Servo motor shaft, 3,800 rpm, about 120 °C, 3,000 a year. Stations in mm from the mounting face, forwards positive.

Output end: 32 k6, 0 to 80, key 10 x 8 x 59, M12 centre hole. Shaft seal, 35 mm, lip at -2. Front bearing 35 x 72 x 17 from -24 to -7, fixed both ways by a shoulder and a 1.5 mm circlip. Rotor hubs, bore 40 H7, fill -41 to -241, with a 4 mm ring at each end; they are shrunk on. Brake hub, bore 30, from -252 to -274, with an 8 x 7 x 18 key and a circlip. Rear bearing 25 x 52 x 15 from -280 to -295. The encoder's 12 mm blind bore bottoms at -315 and is held by an M4 screw.

Peak torque is 87 N m. A belt pulls 1,000 N at 40. The brake holds 28 N m.

Diameters fall from one 45 mm collar both ways, so every part slides on from its own end. The collar stops the front ring and the bearing; behind the rotor, a 36 mm neck stops the brake hub.

I turn it from C45 bar and grind the seats between centres, so they share one axis. Bending is mild: at the 33 mm circlip groove, 1,000 N x 47 mm over 3,528 mm³ gives 13 MPa. Fits and the seal decide the rest. The rotor seat is 40.06 mm, so the hubs grip without a key. The seal's track is induction hardened against the lip and ground to 34.95 mm, under the 35.01 mm bearing seat, so the bearing passes without scoring it.

The output keyway is 5 mm deep and open at the end. It lies on the same side as the brake's keyway, so both are milled in one setting. The rear stub is 11.98 mm, a slide fit for the encoder.

CAD program (CadQuery, mm):

```python
"""Shaft."""

from math import radians, tan
import cadquery as cq

tap_drill = {3: 2.5, 4: 3.3, 5: 4.2, 6: 5.0, 12: 10.2}
pitch = {3: 0.5, 4: 0.7, 5: 0.8, 6: 1.0, 12: 1.75}
run_out = 3  # pitches of drilled hole under a blind thread
lead_in = 0.5
bearing_grip = 0.01  # k5
frame_length = 274
flange_thickness = 14
seal_track_d = 34.95
front_bearing = (35, 72, 17)  # 6207
front_bearing_at = -24
frame_at = -flange_thickness - frame_length
brake_seat = 8
rear_bearing = (25, 52, 15)  # 6205
rear_bearing_at = -295
stack = 200
stack_front_at = -41
stack_rear_at = stack_front_at - stack
shaft_end_d, shaft_end = 32, 80  # IEC 60072
shaft_end_grip = 0.01
centre_tap = 28  # DIN 332 centre hole M12
key_size, keyway_depth, key_from = (10, 8, 59), 5, 20.5  # DIN 6885
key_grip = 0.04
collar_d, core_d, neck_d, hub_seat_d, stub_d = 45, 40, 36, 30, 12
core_grip, slip = 0.06, 0.02  # the grip is H7/u6
stub_end_at, stub_tap = -315, 10
front_centre_d, rear_centre_d = 15, 6
front_clip, rear_clip = (33, 42), (28.6, 37)  # DIN 471 groove and ring diameters
clip_groove = 1.6
brake_key_size = (8, 7, 18)
brake_keyway_depth = 4
balance_ring = 4
brake_body_length = 22
brake_hub_length = 22
brake_at = frame_at - brake_seat
pole_face_at = brake_at + brake_body_length
brake_key_at = pole_face_at + brake_hub_length / 2


def half_section(points):
    """A closed outline of (radius, z) points, to revolve about Z."""
    return cq.Workplane("XZ").polyline(points).close()


def ring_section(bore, outside, z0, z1):
    return half_section([(bore / 2, z0), (outside / 2, z0), (outside / 2, z1), (bore / 2, z1)])


def tapped(size, depth):
    """The room of a blind tapped hole, from z = 0 down."""
    core, floor = tap_drill[size] / 2, depth + run_out * pitch[size]
    return half_section(
        [(0, 0), (size / 2, 0), (size / 2, -depth), (core, -depth), (core, -floor), (0, -floor - core * tan(radians(20)))]
    ).revolve(360, (0, 0, 0), (0, 1, 0))


def shaft_steps():
    """Diameter and end station of each step, from the collar out: toward the front, and toward the rear."""
    front = [(front_bearing[0] + bearing_grip, 0), (shaft_end_d + shaft_end_grip, shaft_end)]
    rear = [(core_d + core_grip, stack_rear_at - balance_ring - 1), (neck_d, pole_face_at + brake_hub_length),
            (hub_seat_d - slip, rear_bearing_at + rear_bearing[2]), (rear_bearing[0] + bearing_grip, rear_bearing_at - 1), (stub_d - slip, stub_end_at)]
    return [(collar_d, front_bearing_at), *front], [(collar_d, stack_front_at + balance_ring), *rear]


def stepped(steps, way):
    """(radius, z) along falling steps, each with a lead-in at its end."""
    points = []
    for k, (d, end) in enumerate(steps):
        points += [(d / 2, steps[k - 1][1])] * (k > 0) + [(d / 2, end - way * 2 * lead_in), (d / 2 - lead_in, end)]
    return points


def clip_grooves():
    """Diameter and rear flank of both circlip grooves."""
    return [(front_clip[0], front_bearing_at + front_bearing[2]), (rear_clip[0], pole_face_at - clip_groove)]


front, rear = shaft_steps()
shaft = half_section(
    [(0, stub_end_at), *reversed(stepped(rear, -1)), *stepped(front, 1), (0, shaft_end)]
).revolve(360, (0, 0, 0), (0, 1, 0))
shaft = shaft.cut(
    ring_section(seal_track_d, collar_d, front_bearing_at + front_bearing[2], 0).revolve(360, (0, 0, 0), (0, 1, 0))
)
for d, at in clip_grooves():
    shaft = shaft.cut(ring_section(d, collar_d, at, at + clip_groove).revolve(360, (0, 0, 0), (0, 1, 0)))

keyway = (
    cq.Workplane("YZ")
    .workplane(offset=shaft_end_d / 2 - keyway_depth)
    .center(0, key_from + shaft_end / 2)
    .slot2D(shaft_end, key_size[0] - key_grip, 90)
    .extrude(keyway_depth)
)
brake_keyway = (
    cq.Workplane("YZ")
    .workplane(offset=hub_seat_d / 2 - brake_keyway_depth)
    .center(0, brake_key_at)
    .slot2D(brake_key_size[2], brake_key_size[0], 90)
    .extrude(keyway_depth)
)
shaft = shaft.cut(keyway).cut(brake_keyway)

shaft = shaft.cut(tapped(12, centre_tap).translate((0, 0, shaft_end)))
shaft = shaft.cut(tapped(4, stub_tap).rotate((0, 0, 0), (1, 0, 0), 180).translate((0, 0, stub_end_at)))
# 60 degree centres
for d, at, way in ((front_centre_d, shaft_end, -1), (rear_centre_d, stub_end_at, 1)):
    centre = half_section([(0, at), (d / 2, at), (0, at + way * d / 2 / tan(radians(30)))])
    shaft = shaft.cut(centre.revolve(360, (0, 0, 0), (0, 1, 0)))

result = shaft
```
